A layer is needed between the removable backer of a lid's picture holder and the four metal buttons that keep it in.

- The recess is 154 x 104 mm and 10.6 mm deep, measured from its ledge to the flat surface on which the buttons turn.
- Glass of 2 mm and a backer of 6 mm, 152 x 102 mm, fill part of that depth. Each may be 0.2 mm thin. A print adds about 0.25 mm, but may be absent.
- There must be no play in any of these cases, and fingers must still be able to turn the buttons.
- The buttons slide on from the sides with edges rounded to 0.8 mm.
- A rivet with a 4 mm shank passes through, 61 mm from the centre on the long centreline.
- Quantity: 2,000 a year, for dry rooms.

Glass and backer leave 2.6 mm to the buttons, and thin sheets can make that 3.0 mm. The layer must fill the larger gap and give way in the smaller one, so it has to be soft.

Felt 3 mm thick does this. It is squeezed 0.4 mm at nominal sizes and about 0.65 mm with a print; with both sheets thin and no print it just touches. The buttons' rounded edges can ride up on it, and its drag helps to keep them where they are set.

It covers the whole 152 x 102 mm backer, so every button meets the same thickness. A steel-rule die cuts the outline and punches the 4.1 mm rivet hole in one stroke. The corners have a 1 mm radius.

The part in FreeCAD (millimetres):

```python
"""Backer facing."""

import FreeCAD as App
import Part
from FreeCAD import Vector

FELT_R = 1  # corners of the facing
PRINT_L, PRINT_W = 152, 102
FACING_T = 3  # felt under the backer
RIVET_X = 61
RIVET_HOLE_D = 4.1

facing = Part.makeBox(
    PRINT_L, PRINT_W, FACING_T, Vector(-PRINT_L / 2, -PRINT_W / 2, 0)
)
corners = [
    e for e in facing.Edges
    if abs(e.Vertexes[0].Z - e.Vertexes[1].Z) > FACING_T / 2
]
facing = facing.makeFillet(FELT_R, corners)

rivet_hole = Part.makeCylinder(RIVET_HOLE_D / 2, FACING_T, Vector(RIVET_X, 0, 0))
facing = facing.cut(rivet_hole)

result = facing
Part.show(result)
```
